- Job: the long bottom member on one side of a robot cabinet's welded frame. It carries a foot's load to the cross members.
- Datum: x forward from the arm's vertical axis, y to the left, z up from the floor.
- Levels: underside z = 112, top z = 162. The outer face lies against a side panel at y = −298.
- Front end: butts on a cross member at x = 510. Two more, 50 mm square, meet the inner side at x = −90 and 90 and are cut to suit.
- Rear foot: at x = −113, y = −378. Its mounting plate is welded under the rail from x = −161 to −13. The front foot's plate is welded under it from x = 469.
- Worst load: 1,500 N upward at that foot.
- M5 threads: outer face at x = 36, 191, 346, z = 127; top at (−103, −251) and (−73, −277).
- M6 threads: top at x = 190 and 460, y = −270.
- Behind x = −119 the rail is exposed at foot height. A cap of 1.9 mm sheet, a separate piece, is welded over its open rear end.
- 300 a year.

The foot stands well outboard, so the rail is mainly twisted. I choose 80 x 50 x 3 mm hollow section in S235, centred at y = −258. The foot's lever is then 120 mm and the torque 180 Nm. Shear is 180,000 / (2 x 77 x 47 x 3) = 8 MPa. The 80 mm width also gives the foot's plate a broad seat.

The tube is sawn to length, square at the front. The rear end is mitred at 45°: the underside runs to x = −162 and supports the plate over its whole length, while the top stops at −112 and leaves a slope, which the cap closes, instead of a square end where people walk.

A 3 mm wall is too thin for useful M5 or M6 threads, so I drill for rivet nuts: 7 mm holes for M5 and 9 mm for M6. A jig places them, since panels and controller supports must line up with them.

The part in FreeCAD (millimetres):

```python
"""Side rail near. Its mitred rear end stands out past the cabinet as an outrigger.

x is the brief's; y = 0 and z = 0 lie at the middle of the section, which is the brief's y = -258 and z = 137."""

import FreeCAD as App
import Part
from FreeCAD import Vector


TOWER_Y = 298
REAR_X, REAR_Y, CHAMFER_X = -119, 216, -25
RIVET_NUTS = {5: (7, 12), 6: (9, 14)}
TUBE = 50
TUBE_WALL = 3
TUBE_R = 5
RAIL_WIDTH = 80
FRAME_Z = 112
FRONT_X = 560
RAIL_END = -162
RAIL_Y = TOWER_Y - RAIL_WIDTH / 2
SUPPORT = {"x": 325, "screws": 270, "pitch": 270}
FRAME_SCREWS_X = (36, 191, 346)
LOW_SCREW_Z = 127
TAB = {"screws": (35, 75), "out": 16}


def rounded_bar(width, height, x0, x1, r):
    """A solid bar along x with its long edges rounded."""
    bar = Part.makeBox(x1 - x0, width, height, Vector(x0, -width / 2, -height / 2))
    long_edges = [e for e in bar.Edges if e.BoundBox.XLength > (x1 - x0) / 2]
    return bar.makeFillet(r, long_edges)


def tube(width, height, x0, x1, wall=TUBE_WALL, r=TUBE_R):
    """A hollow section along x."""
    outside = rounded_bar(width, height, x0, x1, r)
    # the bore runs out past both ends
    inside = rounded_bar(width - 2 * wall, height - 2 * wall, x0 - 1, x1 + 1, r - wall)
    return outside.cut(inside)


def tab_spots(side):
    """The tab's screws, set out from the rear panel's slanted face: along it from the rear corner, then outwards."""
    along = Vector(CHAMFER_X - REAR_X, side * (TOWER_Y - REAR_Y), 0).normalize()
    out = Vector(-side * along.y, side * along.x, 0)
    corner = Vector(REAR_X, side * REAR_Y, 0)
    spots = [corner + along * s + out * TAB["out"] for s in TAB["screws"]]
    return [(p.x, p.y) for p in spots]


def support_spots(y):
    return [(SUPPORT["x"] + k * SUPPORT["pitch"] / 2, y) for k in (-1, 1)]


def nut_holes(spots, inward, d):
    """For rivet nuts in a tube's wall. The spots lie on its outside."""
    return [Part.makeCylinder(RIVET_NUTS[d][0] / 2, TUBE_WALL + 2, spot - inward, inward) for spot in spots]


def side_rail_holes(side):
    top = TUBE / 2
    down = Vector(0, 0, -1)
    frame = [Vector(x, side * RAIL_WIDTH / 2, LOW_SCREW_Z - FRAME_Z - TUBE / 2) for x in FRAME_SCREWS_X]
    tab = [Vector(x, y - side * RAIL_Y, top) for x, y in tab_spots(side)]
    support = [Vector(x, y, top) for x, y in support_spots(side * (SUPPORT["screws"] - RAIL_Y))]
    return (nut_holes(frame, Vector(0, -side, 0), 5)
            + nut_holes(tab, down, 5)
            + nut_holes(support, down, 6))


def rail_mitre():
    """The waste behind the 45 degree cut at the rear end."""
    over = 5
    y = -RAIL_WIDTH / 2 - over
    low, high = -TUBE / 2 - over, TUBE / 2 + over
    outline = Part.makePolygon([
        Vector(RAIL_END - over, y, low),
        Vector(RAIL_END + TUBE + over, y, high),
        Vector(RAIL_END - over, y, high),
        Vector(RAIL_END - over, y, low),
    ])
    return Part.Face(outline).extrude(Vector(0, RAIL_WIDTH + 2 * over, 0))


side = -1

part = tube(RAIL_WIDTH, TUBE, RAIL_END - 1, FRONT_X - TUBE)
part = part.cut(rail_mitre())
part = part.cut(side_rail_holes(side))

result = part
Part.show(result)
```
